Our lapping machine's outer ring gear turns on a hub that also moves up and down a fixed column, from 20 mm below working height to 5 mm above. This part slides on the column and carries the hub's bearings.

Datum: the spindle's axis and the top of the lift arm, on which the part stands.

- Column: 209.9 mm outside. At working height its grease hole is 80 mm up, and its top end, with a 1.5 mm lead-in, 172 mm.
- Two bushes, 210 x 215 x 60 mm, to be pressed in.
- Two 61848 bearings, 240 x 300 x 28 mm, with undersides at 15 and 147 mm. Their inner rings reach 259 mm; the outer rings turn.
- The arm below and a retainer above each take six M6 screws on a 228 mm circle.

A jack pushes the arm with 2,300 N, 255 mm off the axis: 590 N·m of tipping. Skirts keep slurry off. Sixty a year.

Tipping decides the layout. The sleeve is 175 mm long, and its bushes sit at the very ends, 115 mm between centres. The 590 N·m then loads each with 5.1 kN, or 0.4 MPa over a full 210 x 60 mm. The upper bush gets less, as it overhangs the column's end, by 8 mm at the top of the travel. There it bears on 50 mm, centred 110 mm above the middle of the lower bush: 5.4 kN, or 0.5 MPa.

At 60 a year I cast it in GJL-300 on a core. The seats of bushes and bearings are ground in one holding, so the ring turns true to the column.

Between the bushes the bore is 211 mm. It clears the column by 0.55 mm and forms a grease chamber 55 mm long, which stays over the column's grease hole throughout the travel. Outside, the middle is relieved to 239 mm, so the lower bearing is pressed only over the two seats.

A 256 mm flange, 15 mm thick, carries the lower inner ring and stays clear of the turning outer one. The M6 threads at each end leave at least 3 mm of wall on either side.

The model, in FreeCAD:

```python
"""Lift sleeve. Slides on the column in two bushes, and carries the ring's bearings."""

import math
import FreeCAD as App
import Part
from FreeCAD import Vector

SEAT = 0.01
TIGHT = 0.02  # a bore is so much under the ring, bush or pin that is pressed into it
EDGE = 0.5
UNDERCUT_W, UNDERCUT_DEPTH = 2.5, 0.3  # DIN 509, at ground shoulders
PITCH = {6: 1}
THREAD_L = {6: 15}  # of blind threads
RING_BEARING = (240, 300, 28)  # 61848
LIFT_BUSH = (210, 215, 60)


def polar(r, angle):
    return r * math.cos(math.radians(angle)), r * math.sin(math.radians(angle))


def circle_of(count, r, start=0):
    return [polar(r, start + 360 * k / count) for k in range(count)]


RING_TRAIN_Z = 615
HOUSING_D = 210
SLEEVE_Z = 600
SLEEVE_TOP_Z = 775
SLEEVE_FLANGE = 256
UPPER_RING_BEARING_Z = SLEEVE_TOP_Z - RING_BEARING[2]
SLEEVE_SCREWS = circle_of(6, 114)


def turned(profile):
    """Revolves (radius, height) points about Z."""
    points = [Vector(r, 0, z) for r, z in profile]
    face = Part.Face(Part.makePolygon(points + points[:1]))
    return face.revolve(Vector(0, 0, 0), Vector(0, 0, 1), 360)


def drilled(steps, face, places):
    """Blind holes from face, in steps of (diameter, as far as), that end in the drill's point."""
    starts, (last, floor) = [face] + [z for d, z in steps], steps[-1]
    wall = [(d / 2, z) for (d, end), start in zip(steps, starts) for z in (start, end)]
    tool = turned([(0, face), *wall, (0, floor + math.copysign(0.3 * last, floor - face))])
    return [tool.translated(Vector(x, y, 0)) for x, y in places]


def core_hole(size):
    return round(size - PITCH[size], 1)


def tapped(size, face, end, places):
    """Blind threads from face to end, with the core hole drilled two and a half pitches further."""
    return drilled([(size, end), (core_hole(size), end + math.copysign(2.5 * PITCH[size], end - face))], face, places)


(bore, outside, width), (bush, length), top = RING_BEARING, LIFT_BUSH[1:], SLEEVE_TOP_Z - SLEEVE_Z
flange_r = SLEEVE_FLANGE / 2
flange_top = RING_TRAIN_Z - SLEEVE_Z
undercut_r = bore / 2 - UNDERCUT_DEPTH
seat_r = (bore + SEAT) / 2
neck_r = (bore - 1) / 2
neck_start = flange_top + width
neck_end = UPPER_RING_BEARING_Z - SLEEVE_Z
lead = seat_r - neck_r  # the chamfers beside the neck take the whole step
bush_r = (bush - TIGHT) / 2
middle_r = (HOUSING_D + 1) / 2

part = turned([
    # outside, upwards
    (flange_r - EDGE, 0),
    (flange_r, EDGE),
    (flange_r, flange_top - EDGE),
    (flange_r - EDGE, flange_top),
    (undercut_r, flange_top),
    (undercut_r, flange_top + UNDERCUT_W),
    (seat_r, flange_top + UNDERCUT_W),
    (seat_r, neck_start - lead),
    (neck_r, neck_start),
    (neck_r, neck_end),
    (seat_r, neck_end + lead),
    (seat_r, top - EDGE),
    (seat_r - EDGE, top),
    # bore, downwards
    (bush_r + EDGE, top),
    (bush_r, top - EDGE),
    (bush_r, top - length),
    (middle_r + EDGE, top - length),
    (middle_r, top - length - EDGE),
    (middle_r, length + EDGE),
    (middle_r + EDGE, length),
    (bush_r, length),
    (bush_r, EDGE),
    (bush_r + EDGE, 0),
])
screws = tapped(6, 0, THREAD_L[6], SLEEVE_SCREWS)
screws += tapped(6, top, top - THREAD_L[6], SLEEVE_SCREWS)

result = part.cut(screws)
Part.show(result)
```
